A user screws a fitting onto the end of an air cylinder's rod, sets its position, and then needs to lock it there.

Requirements for the locking nut:
- It runs on a male M18 x 1.5 thread, 26 mm long overall. The tip chamfer takes 1.2 mm of that and the run-out 0.9 mm.
- At least 12 mm of full thread must remain for the fitting.
- It bears against the fitting's flat end face and may be used either way round.
- It turns with a 27 mm spanner.
- The thrust through the joint alternates between 1,963 N out and 1,649 N back.
- Indoor machines, -10 to 60 °C, some moisture.
- 10,000 pieces a year.

Full thread on the rod comes to 26 - 1.2 - 0.9 = 23.9 mm. A nut 11 mm thick leaves 12.9 mm of it for the fitting. Countersinks of 0.5 mm at both ends leave the nut itself 10 mm of thread, or 6.7 turns, which is ample for 2 kN.

It is cold-formed from C10C wire, then pierced and tapped. Forming makes the hexagon without the waste of cutting it from bar, which pays at 10,000 a year. Zinc plating keeps off rust.

The hexagon measures 26.5 mm across its flats, so a 27 mm spanner slips on easily. Both ends have a 25 mm round face and corners bevelled at 30°. Either side can therefore meet the fitting, and no corner digs into it.

The part in build123d (millimetres):

```python
"""Rod nut."""

from math import cos, radians, tan
from build123d import *

THREAD_D = 18
NUT_AF, NUT_T, NUT_FACE_D, NUT_BEVEL = 26.5, 11, 25, 30  # for a 27 mm spanner
NUT_SINK_D = 19


def slope(degrees):
    return tan(radians(degrees))


def half_section(points):
    """A closed outline of (radius, z) points, ready to revolve about Z."""
    with BuildSketch(Plane.XZ) as section:
        with BuildLine():
            Polyline(*points, close=True)
        make_face()
    return section.sketch


reach = NUT_AF / 2 / cos(radians(30)) + 1
bevel, sink = (reach - NUT_FACE_D / 2) * slope(NUT_BEVEL), (NUT_SINK_D - THREAD_D) / 2
with BuildPart() as nut:
    with BuildSketch():
        RegularPolygon(NUT_AF / 2, 6, major_radius=False)
    extrude(amount=NUT_T)
    revolve(half_section([
        (THREAD_D / 2, sink), (NUT_SINK_D / 2, 0), (NUT_FACE_D / 2, 0), (reach, bevel), (reach, NUT_T - bevel),
        (NUT_FACE_D / 2, NUT_T), (NUT_SINK_D / 2, NUT_T), (THREAD_D / 2, NUT_T - sink)]), Axis.Z, mode=Mode.INTERSECT)

result = nut.part
```
